One of two jaws that slide in a gripper's housing and carry its fingers. Datum: housing underside z = 0, gripper axis x = y = 0, jaw fully open toward +x; it closes by 10 mm.

- Housing, 54 long, hard-anodised: slot 16 wide up to z = 15, widened to 21 from z = 8; side groove to y = +10.5, z = 2.5 to 5.5.
- Pinion on the axis: 10 teeth, module 1, shifted 0.35, z = 8.3 to 14.7. The second jaw uses its other side.
- End plates at x = ±27, above z = 8, are the stops.
- Finger carrier below, against z = 0.5: M2.5 screws at x = 22.7, y = ±5.5; 5 mm centring sleeves at x = 19.5 and 25.5.
- Magnet, 3 x 2 mm, for a sensor in front: x = 1.5, z = 11.5.
- Round cover, inner radius 32, has a notch 17 wide at z = -4 to 6, which the open jaw's end should close from inside.
- Load: 100 N outward at z = -48; 200 N upward.
- Grease, grit from below. 2,000 a year.

Teeth and slideways on one piece, with grit about, call for a hard skin: 16MnCr5, milled, the rack cut with a form cutter, then case-hardened, ground on its guides and blackened.

The rack arm is 44 mm long, as much as the 54 mm housing takes with 10 mm of travel. At 100 N on the fingertip its ends press with 100 x 59.5 / 44 = 135 N. Play of 0.04 mm a side lets the fingertip swing about 0.11 mm each way.

Six tooth gaps cover the stroke. The arm lies on one side of the pinion, which leaves the other side to the second jaw. A short rib in the opposite groove keeps the jaw from rolling.

The weakest section is the arm at its last tooth gap, 3.86 x 6.92 mm: 135 x 30 / 30.8 = about 130 MPa. The neck between arm and body, 11.5 x 3.45 mm, sees 73 MPa, and another 53 when pushed up with 200 N.

The outer end is a nose of radius 31.8, 15.6 wide, which stands close behind the cover's notch when the jaw is open. It doesn't close the notch as it should: 0.7 mm stays open at each side, 0.8 above and 1 below, and grit of that size can pass. The nose must run from z = -4 to 7.5, which still clears the end plates. It can hardly be wider, as it enters the housing's 16 mm slot when the jaw closes, so the notch in the cover's wall must shrink from 17 to 14 mm; the nose then overlaps it by 0.8 mm at each side and 1.5 above.

The model, in build123d:

```python
"""Jaw. It slides on its rack arm, 44 long, and on a rib opposite, which leaves the rack's cutter free. stock: what is left on these for grinding."""

import math
from typing import NamedTuple
from build123d import *

UP = (0, 0, 1)
BACK = (0, 1, 0)
SIDES = (-1, 1)
LEAD_IN = 0.3
COARSE = {2: 0.4, 2.5: 0.45, 3: 0.5, 4: 0.7, 5: 0.8, 6: 1}
DRILL_POINT = 140


class Holes(NamedTuple):
    """Like holes. kind: drill, flat (a flat floor), tap, ream, or seat (bored, with a flat floor)."""
    name: str
    at: list
    along: tuple
    d: float
    depth: float
    kind: str = "drill"
    through: bool = False
    counter: tuple = ()  # counterbore: diameter, depth
    sink: float = 0  # countersink: diameter
    fine: float = 0  # pitch of a fine thread
    beyond: float = 0  # depth of the core hole, where it runs on past the thread

    @property
    def pitch(self):
        return self.fine or COARSE[self.d]

    @property
    def core(self):
        """Diameter and depth of the drill that goes first."""
        if self.kind == "tap":
            return self.d - self.pitch, self.beyond or self.depth + 2 * self.pitch
        return (round(self.d - 0.2, 1), self.depth + 0.6) if self.kind == "ream" else (self.d, self.depth)

    @property
    def mouth(self):
        """Diameter of the countersink or lead-in."""
        return self.sink or (self.d + 2 * LEAD_IN if self.kind in ("ream", "seat") else 0)


def spun(points):
    """A solid of revolution about Z through (radius, z) points."""
    return Solid.revolve(Face(Wire.make_polygon([(r, 0, z) for r, z in points])), 360, Axis.Z)


def drill(*groups):
    """Cuts groups of holes into the piece that is being built."""
    for h in groups:
        r, top = h.d / 2, h.counter[1] if h.counter else 0
        outline = [(0, 0), *([(h.counter[0] / 2, 0), (h.counter[0] / 2, top)] if h.counter else [])]
        outline += [(h.mouth / 2, top), (r, top + h.mouth / 2 - r)] if h.mouth > h.d else [(r, top)]
        outline.append((r, h.depth))
        if h.through or h.kind in ("flat", "seat"):
            outline.append((0, h.depth))
        else:
            core, deep = h.core[0] / 2, h.core[1]
            outline += [(core, h.depth), (core, deep)] if core < r else []
            outline.append((0, deep + core / math.tan(math.radians(DRILL_POINT / 2))))
        add([Plane(at, z_dir=h.along) * spun(outline) for at in h.at], mode=Mode.SUBTRACT)


def block(x, y, z, r=0, axis=Axis.Z, mode=Mode.ADD):
    """A block or pocket between pairs of coordinates; r rounds its edges along axis."""
    solid = Solid.make_box(*(abs(b - a) for a, b in (x, y, z)), Plane((min(x), min(y), min(z))))
    add(solid.fillet(r, solid.edges().filter_by(axis)) if r else solid, mode=mode)


def both(half):
    return -half, half


STROKE = 10
PINION_M, PINION_Z, PINION_SHIFT, RACK_BACKLASH = 1, 10, 0.35, 0.05
PRESSURE = math.radians(20)
PINION_R = PINION_M * PINION_Z / 2
DRIVE_X = 27
RIB_Z, RACK_Z, SLOT_HALF, GUIDE_HALF, GUIDE_LEAD = (2.5, 5.5), (8, 15), 8, 10.5, 0.5
SLEEVE_SEAT = (5, 1.6)


def sleeve_seats(places, z, along):
    return Holes("sleeve seats", [(*p, z) for p in places], along, *SLEEVE_SEAT, "seat", sink=SLEEVE_SEAT[0] + 0.3)


JAW_X, JAW_Z, NOSE_R, NOSE_Z = (15.5, 29), (0.5, 7.5), 31.8, (-3, 5.2)
RACK_TIP, RACK_GAPS, MAGNET_X, GUIDE_PLAY, JAW_HALF = STROKE - DRIVE_X, range(-1, 5), 1.5, 0.04, SLOT_HALF - 0.2
RACK_LINE = PINION_R + PINION_SHIFT * PINION_M
RACK_FACE = RACK_LINE - PINION_M
CARRIER_SLEEVES, CARRIER_SCREWS = [(19.5, 0), (25.5, 0)], [(22.7, s * 5.5) for s in SIDES]
JAW_HOLES = [
    Holes("carrier screws", [(*p, JAW_Z[0]) for p in CARRIER_SCREWS], UP, 2.5, 4.6, "tap"),
    sleeve_seats(CARRIER_SLEEVES, JAW_Z[0], UP),
    Holes("magnet", [(MAGNET_X, -GUIDE_HALF + GUIDE_PLAY, sum(RACK_Z) / 2)], BACK, 3.1, 2.1, "flat"),
]
stock = 0.0
teeth = True

play, lead = GUIDE_PLAY - stock, GUIDE_LEAD + stock
with BuildPart() as jaw:
    block((RACK_TIP, DRIVE_X), (play - GUIDE_HALF, -RACK_FACE), (RACK_Z[0] + play, RACK_Z[1] - play))
    tip, heel = (jaw.faces().sort_by(Axis.X)[k].edges() for k in (0, -1))
    chamfer([*tip.sort_by(Axis.Y)[:3], heel.sort_by(Axis.Z)[-1]], lead)
    block((JAW_X[0], DRIVE_X), (-JAW_HALF, -RACK_FACE), (JAW_Z[1], RACK_Z[0] + GUIDE_PLAY))
    block(JAW_X, both(JAW_HALF), JAW_Z)
    with BuildSketch(Plane.XY.offset(NOSE_Z[0])):  # the nose, round like the cover, stands behind its notch
        Circle(NOSE_R)
        with Locations((JAW_X[1], 0)):
            Rectangle(NOSE_R, 2 * JAW_HALF, align=(Align.MIN, Align.CENTER), mode=Mode.INTERSECT)
    extrude(amount=NOSE_Z[1] - NOSE_Z[0])
    with BuildSketch(Plane.XY.offset(RIB_Z[0] + play)) as rib:
        Polygon((JAW_X[0], 0), (JAW_X[1], 0), (JAW_X[1], GUIDE_HALF - play), (JAW_X[0], GUIDE_HALF - play), align=None)
        chamfer(rib.vertices().group_by(Axis.Y)[-1].sort_by(Axis.X)[0], GUIDE_LEAD + lead)
    extrude(amount=RIB_Z[1] - RIB_Z[0] - 2 * play)
    if teeth:
        wide, narrow = (math.pi * PINION_M / 4 + RACK_BACKLASH / 2 + k * PINION_M * math.tan(PRESSURE) for k in (1, -1.25))
        root = RACK_LINE + 1.25 * PINION_M
        with BuildSketch(Plane.XY.offset(JAW_Z[1])):
            with Locations(*[(k * math.pi * PINION_M, 0) for k in RACK_GAPS]):
                Polygon((-wide, -RACK_FACE), (-narrow, -root), (narrow, -root), (wide, -RACK_FACE), align=None)
        extrude(amount=RACK_Z[1], mode=Mode.SUBTRACT)
    drill(*JAW_HOLES)

result = jaw.part
```
